An air gripper's cylinder needs its supply end closed. The closure also takes the hose and stops the returning piston. Measure all depths from its outer face.

- Housing: flush in a 22.3 mm seat 2.4 mm deep, then an M22 × 0.75 thread to a shoulder at 6.9 mm, where the 20 mm cylinder begins.
- Seal: a bought O-ring, 20 × 1.2 mm, in the 22.3 mm seat.
- Hose: M5 fitting in the centre, sealing on a flat face.
- Piston: at rest its face stands at 7.4 mm. A rubber ring, 5.5 mm inside and 2 mm thick, lies in its central 8.8 mm recess and must be met at 12.3 mm, under 20 N.
- Air at up to 8 bar must reach the whole piston face at once, yet be restricted so that the piston does not slam over its 7 mm stroke.
- Removable for service; 5 to 60 °C; 800 a year.

All but the socket and the throttle is round about one axis, so it is turned from 6061-T6. At 8 bar the air pushes it out with 0.8 × π/4 × 22.3² = 312 N, which a few turns of M22 × 0.75 carry easily.

The O-ring's groove has a 20.4 mm root. That leaves 0.95 mm for a 1.2 mm cord, a squeeze of about a fifth.

An 8 mm boss reaches to 12.3 mm and meets the rubber ring, with 0.4 mm of air round it in the recess. The 0.8 mm throttle leaves through the boss's side. In its end, the ring would shut the air off from most of the piston. The throttle's size is still to be proved by timing.

Key holes could stand outside the flat face that the fitting seals on, but would need a pin spanner, while the screws of the gripper's jaws take a T20 key. The cap is therefore driven by a T20 socket behind the port's thread, small enough for the key to pass through. The hole runs on 1.4 mm for the broach's chips.

The model, in OpenSCAD:

```openscad
// Cap. Its face lies on z = 0, and its boss points up.

$fn = 96;

SMALL_MOUTH = 0.15;
DRILL_POINT = 0.3;  // length of a drill's point, per diameter
CAP_SEAT_D = 22.3;
CAP_D = CAP_SEAT_D - 0.08;
CAP_EDGE = 0.1;
CAP_L = 6.9;
CAP_HEAD_L = 0.9;
CAP_THREAD_D = 22;  // M22 x 0.75
CAP_NOSE_D = 21;  // the plain end that seats
CAP_NOSE_L = 1.7;
CAP_BOSS_D = 8;  // holds the port's end and meets the buffer ring
CAP_BOSS_L = 5.4;
PORT_D = 5;  // M5 port to ISO 16030, for a push-in fitting
PORT_CORE_D = 4.2;
PORT_DEPTH = 5.3;
PORT_CORE_DEPTH = 6.5;
CAP_SOCKET_DEPTH = 2.8;  // socket T20 behind the port's thread, by which the cap is driven
CHIP_ROOM = 1.4;
THROTTLE_D = 0.8;  // holds the piston to 1.3 m/s as it shuts, and to 0.4 as it opens
ORING_GROOVE_D = 20.4;
ORING_GROOVE_W = 1.5;
SOCKET_OUTER = 3.95;
SOCKET_INNER = 2.85;
SOCKET_PILOT_D = 2.9;
SOCKET_R = 0.35;
CAP_SEAT_L = CAP_HEAD_L + ORING_GROOVE_W;
CAP_HOLE_DEPTH = PORT_CORE_DEPTH + CAP_SOCKET_DEPTH + CHIP_ROOM;
THROTTLE_Z = CAP_HOLE_DEPTH - CHIP_ROOM / 2;
eps = 0.01;

// A drilled hole from z = 0 upward, with the cone that the drill leaves at its end.
module drilled_hole(d, depth) {
    rotate_extrude()
        polygon([[0, 0], [d / 2, 0], [d / 2, depth], [0, depth + d * DRILL_POINT]]);
}

// A blind hole from z = 0 upward: its chamfer, its tapped or reamed part, and the drilled hole beyond.
module base_hole(d, depth, core_d, core_depth) {
    rotate_extrude()
        polygon([
            [0, -eps], [d / 2 + SMALL_MOUTH, -eps], [d / 2 + SMALL_MOUTH, 0],
            [d / 2, SMALL_MOUTH], [d / 2, depth], [core_d / 2, depth],
            [core_d / 2, core_depth], [0, core_depth + core_d * DRILL_POINT]
        ]);
}

// The section of the socket T20.
module six_lobe() {
    lobe = SOCKET_OUTER / 6;
    offset(r = SOCKET_R) offset(delta = -SOCKET_R)
        difference() {
            circle(d = SOCKET_OUTER);
            for (a = [0:60:300])
                rotate(a) translate([SOCKET_INNER / 2 + lobe, 0]) circle(lobe);
        }
}

// [radius, z] from the end of a cap's thread to the face that seats.
function cap_nose(length) =
    let (thread = CAP_THREAD_D / 2, nose = CAP_NOSE_D / 2, start = length - CAP_NOSE_L)
    [[thread, start - (thread - nose)], [nose, start], [nose, length - CAP_EDGE], [nose - CAP_EDGE, length]];

module cap_body() {
    head = CAP_D / 2;
    root = ORING_GROOVE_D / 2;
    boss = CAP_BOSS_D / 2;
    top = CAP_L + CAP_BOSS_L;
    rotate_extrude()
        polygon(concat(
            [[0, 0], [head - CAP_EDGE, 0], [head, CAP_EDGE], [head, CAP_HEAD_L], [root, CAP_HEAD_L],
             [root, CAP_SEAT_L], [CAP_THREAD_D / 2, CAP_SEAT_L]],
            cap_nose(CAP_L),
            [[boss, CAP_L], [boss, top - CAP_EDGE], [boss - CAP_EDGE, top], [0, top]]
        ));
}

difference() {
    cap_body();
    // port, socket with room for the broach's chips, and throttle
    base_hole(PORT_D, PORT_DEPTH, PORT_CORE_D, PORT_CORE_DEPTH);
    linear_extrude(PORT_CORE_DEPTH + CAP_SOCKET_DEPTH) six_lobe();
    drilled_hole(SOCKET_PILOT_D, CAP_HOLE_DEPTH);
    translate([0, 0, THROTTLE_Z]) rotate([0, 90, 0]) cylinder(d = THROTTLE_D, h = CAP_BOSS_D);
}
```
